Lowering this lever locks a syringe's piston into a dispenser; raising it by 60° frees it. The datum is its pivot; x forward, z up, lever shut.

- Pivot: two 3.6 mm studs on a block 12 mm wide, 15 mm across their ends. The lever goes on by hand.
- Jaws: two, 12 mm across outside, 9 mm deep, down to z −21. Near their ends they must be bent in by 3.2° and stay so.
- Piston head: 7 mm across on the axis, top at z −15.2; it must not slip out forward.
- Housing: 20.4 mm wide inside; the lever rides up 49.5 mm, its handle in a slot 9.2 mm wide. Two fixed ribs flank the ride. At their lower ends they start at x 6.3, 9.2 mm either side of the middle; by the top of the ride they close in to x 5.9 and 8.6 mm. Their lower ends form an arc of 10.5 mm radius about the pivot. They must block the ride up unless the lever is shut.
- At most 15 N at the fingertip; 10,000 a year.

The lever has to spring over studs and jaws, so I mould it in nylon, parted on its middle plane. Slides form the fork's inside from above, the neck's hollow from below and, drawn forward and up, the face with the grip dots, which would catch in the mould's halves. A fork with cheeks 2.1 mm thick straddles the block; ramps inside spread the cheeks over the studs.

At the foot of the fork two lugs, 10 mm apart, press the jaws in. They act about 17 mm from the pivot and the fingertip about 45 mm, so the finger gains 2.6 times. A pad between them stands 0.2 mm in front of the piston's head and shuts it in.

Each cheek carries a shoulder between 10.85 and 12.85 mm from the pivot. Shut, it lies behind the fixed rib and passes. Opened by about 5° or more, it stands under the rib's end, with 0.35 mm of play, and blocks the ride up.

The neck is 7.8 mm wide for the 9.2 mm slot and is hollowed from below. Outside the slot the handle widens to 12 mm, with rows of small dots for grip.

CAD program (CadQuery, mm):

```python
"""Clamp lever. Drawn shut, about its pivot."""

import cadquery as cq
from math import atan2, copysign, cos, radians, sqrt, tan

DRAFT = 0.6
LOCK_X = 8.1
LOCK_R = 10.5
LOCK_PLAY = 0.35
SYRINGE_X = 2.5
STUD_R = 1.8
HOLDER_HALF = 6
SHOE_HALF = 10
JAW_HALF = 4.5
JAW_SHUT = 3.2
FORK_HALF = 8.4
FORK_FRONT = 6.9
FORK_BOTTOM = -19
NECK_TOP = -10.5
NECK_HALF = 3.9
HANDLE_HALF = 6
LUG_Y, LUG_HEIGHT = 5, 3.7
DOT_R, DOT_HEIGHT = 0.8, 0.25
HEAD_R = 3.5


def lean(length, angle=DRAFT):
    return length * tan(radians(angle))


def outline(corners, inset=0):
    """A wire on XZ round counterclockwise corners (x, z, radius), its sides moved in by the inset."""
    points = [cq.Vector(x, z) for x, z, _ in corners]
    wire = cq.Workplane("XZ")
    for k, point in enumerate(points):
        before = (point - points[k - 1]).normalized()
        after = (points[(k + 1) % len(points)] - point).normalized()
        half = atan2(before.cross(after).z, before.dot(after)) / 2
        along = (before + after).normalized()
        inward = cq.Vector(-along.y, along.x)
        corner = point + inward * (inset / cos(half))
        radius = corners[k][2]
        r = copysign(radius, half) - inset if radius else 0  # negative in a hollow corner
        start = corner - before * (r * tan(half))
        wire = wire.lineTo(start.x, start.y) if k else wire.moveTo(start.x, start.y)
        if radius:
            middle = corner + inward * (r / cos(half) - r)
            end = corner + after * (r * tan(half))
            wire = wire.threePointArc((middle.x, middle.y), (end.x, end.y))
    return wire.close().val()


def drafted(section, depth):
    """A section on the parting plane XZ, drawn out from it both ways, with draft."""
    far = section(lean(depth)).translate(cq.Vector(0, -depth, 0))
    half = cq.Workplane(obj=cq.Solid.makeLoft([section(0), far], True))
    return half.union(half.mirror("XZ"))


def fork_room():
    """Between the lever's cheeks, down to the neck and behind the cross bar; the raised lever rests on the ramps of two lugs."""
    inner, top = HOLDER_HALF + 0.3, 5
    down = cq.Plane(origin=(0, 0, top), xDir=(1, 0, 0), normal=(0, 0, -1))
    room = cq.Workplane("XY")
    for front, floor in ((JAW_HALF + lean(top - FORK_BOTTOM), FORK_BOTTOM), (FORK_FRONT + 1, NECK_TOP)):
        room = room.union(
            cq.Workplane(down)
            .center((front - 6) / 2, 0)
            .rect(front + 6, 2 * inner)
            .extrude(top - floor, taper=DRAFT)
        )
    lug = (
        cq.Workplane("XY", origin=(0, 0, FORK_BOTTOM))
        .polyline([(-3.6, LUG_Y + 0.45), (-0.9, LUG_Y), (-0.4, LUG_Y), (2, inner + 0.5), (-3.6, inner + 0.5)])
        .close()
        .extrude(LUG_HEIGHT, taper=JAW_SHUT)
    )
    # a pad in front of the piston's head shuts the syringe in
    pad = (
        cq.Workplane("XY", origin=(HEAD_R + 0.2 + 1, 0, FORK_BOTTOM))
        .rect(2, 3.6)
        .extrude(LUG_HEIGHT, taper=JAW_SHUT)
    )
    # ramps spread the cheeks over the studs
    ramps = (
        cq.Workplane("YZ")
        .polyline([(-inner - 1.6, top), (-inner + 0.1, 2.2), (inner - 0.1, 2.2), (inner + 1.6, top)])
        .close()
        .extrude(4, both=True)
    )
    return room.cut(lug).cut(lug.mirror("XZ")).cut(pad).union(ramps)


def neck_pocket():
    return (
        cq.Workplane("XY", origin=(FORK_FRONT - 0.2 + 12.3 / 2, 0, FORK_BOTTOM - 4))
        .rect(12.3, 2 * NECK_HALF - 3.4)
        .extrude(NECK_TOP - FORK_BOTTOM + 1.8, taper=1)
        .faces(">Z")
        .edges(">X")
        .fillet(3.5)
    )


elbow, dip, tip = (19.5, NECK_TOP), (24.3, -24), (33, -30.8)
handle = [
    (FORK_FRONT - 1, NECK_TOP, 0),
    (FORK_FRONT - 1, FORK_BOTTOM, 0),
    (17, FORK_BOTTOM, 0),
    (18.6, -21, 0),
    (18.2, -22.4, 0),
    (19.8, -22.6, 0),
    (30.8, -35, 1.2),
    (*tip, 1.6),
    (*dip, 16),
    (*elbow, 5.5),
]
plan = (
    cq.Workplane("XY")
    .polyline([
        (0, -NECK_HALF), (19, -NECK_HALF), (28, -HANDLE_HALF), (tip[0], -HANDLE_HALF),
        (tip[0], HANDLE_HALF), (28, HANDLE_HALF), (19, NECK_HALF), (0, NECK_HALF),
    ])
    .close()
    .extrude(-40)
    .edges("|Z")
    .edges(">X")
    .fillet(3)
)
lever = drafted(lambda inset: outline(handle, inset), HANDLE_HALF + 1).intersect(plan)

# grip dots, in rows down the thumb's side of the handle
rows = [
    (21.8323, -17.0596),
    (22.5445, -19.0626),
    (23.3777, -21.1495),
    (24.5526, -23.2047),
    (26.0141, -25.0598),
    (27.6521, -26.6137),
]
for x, z in rows:
    for y in (-2.4, 0, 2.4):
        centre = (x - 0.85 * (DOT_R - DOT_HEIGHT), y, z - 0.55 * (DOT_R - DOT_HEIGHT))
        lever = lever.union(cq.Workplane(cq.Plane(centre, (-1, 0, 0), (0, -1, 0))).sphere(DOT_R))


def eye(inset):
    """The fork's back, round the pivot at its top."""
    r, bottom = 4 - inset, FORK_BOTTOM + inset
    return (
        cq.Workplane("XZ")
        .moveTo(r * sqrt(0.5), -r * sqrt(0.5))
        .threePointArc((0, r), (-r, 0))
        .lineTo(-r, bottom)
        .lineTo(2, bottom)
        .close()
        .val()
    )


# the fork's front slopes up into the eye
cheek = [(1.1, 2.2, 0), (-1, FORK_BOTTOM, 0), (FORK_FRONT, FORK_BOTTOM, 0), (FORK_FRONT, -2.2, 0)]
fork = drafted(eye, FORK_HALF).union(drafted(lambda inset: outline(cheek, inset), FORK_HALF))

# a shoulder on each cheek stands under the lock rib's end until the lever is shut
shoulder = (
    cq.Workplane("XZ")
    .circle(LOCK_R + LOCK_PLAY + 2)
    .circle(LOCK_R + LOCK_PLAY)
    .extrude(SHOE_HALF - 0.15, both=True)
    .intersect(
        cq.Workplane("XY")
        .box(9.5, 4 * SHOE_HALF, -FORK_BOTTOM, centered=(False, True, False))
        .translate((LOCK_X - SYRINGE_X - 9.5, 0, FORK_BOTTOM))
    )
)

lever = (
    lever.union(fork)
    .union(shoulder)
    .cut(fork_room())
    .cut(neck_pocket())
    .cut(cq.Workplane("XZ").circle(STUD_R + 0.1).extrude(2 * FORK_HALF, both=True))
)

result = lever
```
